A drone's spray tank has a screw cap that is opened at every refill, and it must not leak when the aircraft tilts.

- The cap's inside is a flat face in a plain bore of 96.8 mm.
- The filler neck is 84 mm inside. On its end stands a sealing bead, 90 mm in diameter, 0.8 mm wide and 1 mm high.
- With the cap tightened by hand, 1.7 mm remains between the bead and the cap's face.
- The seal must stay in the cap when the cap comes off, without glue.
- Liquid: diluted, water-based crop spray.
- 300 a year, plus spares.

For 300 rings a year a mould makes no sense, so the gasket is laser-cut from 2 mm EPDM sheet. That rubber stands water-based spray. Solvent-based concentrates would need another rubber, such as FKM, as every grade of EPDM swells in petroleum solvents.

The closed gap is 1.7 mm, so the bead sinks 0.3 mm into the sheet, or 15%. That closes a narrow line with little hand torque, and the rest of the ring stays unloaded.

The outside is 97.8 mm, 1 mm more than the cap's bore, so that the ring wedges in and comes away with the cap. An excess of 0.2 mm would be too little to rely on: laser-cut rubber varies by about 0.2 mm either way, and the cap's bore by at least as much, so some rings would drop out. Of 1 mm, 0.6 mm is left when both are 0.2 mm out the wrong way, which leaves room for a worse bore. The inside is cut at 85 mm, as the bore squeezes the whole ring about 1 mm smaller. In the cap the inside is then 84 mm, flush with the neck, so no rubber hangs over the mouth while the cap is on. There the band is 6.4 mm wide with the bead close to its middle: 2.6 mm of rubber inside it and 3 mm outside.

The model, in build123d:

```python
"""Cap gasket."""

from build123d import *

CAP_BORE = 96.8
GASKET, GASKET_T = (CAP_BORE + 1, 85, 2), 1.7  # as cut, and its thickness under the cap
X = Vector(1, 0, 0)
Z = Vector(0, 0, 1)


def rod(at, way, d, length, mode=Mode.ADD):
    add(Solid.make_cylinder(d / 2, length, Plane(at, z_dir=way)), mode=mode)


def hole(at, way, d, depth):
    rod(at, way, d, depth, Mode.SUBTRACT)


def tube(d, bore, start, end, axis=X):
    rod(axis * start, axis, d, end - start)
    hole(axis * start, axis, bore, end - start)


with BuildPart() as gasket:
    tube(*GASKET[:2], GASKET_T - GASKET[2], GASKET_T, Z)

result = gasket.part
```
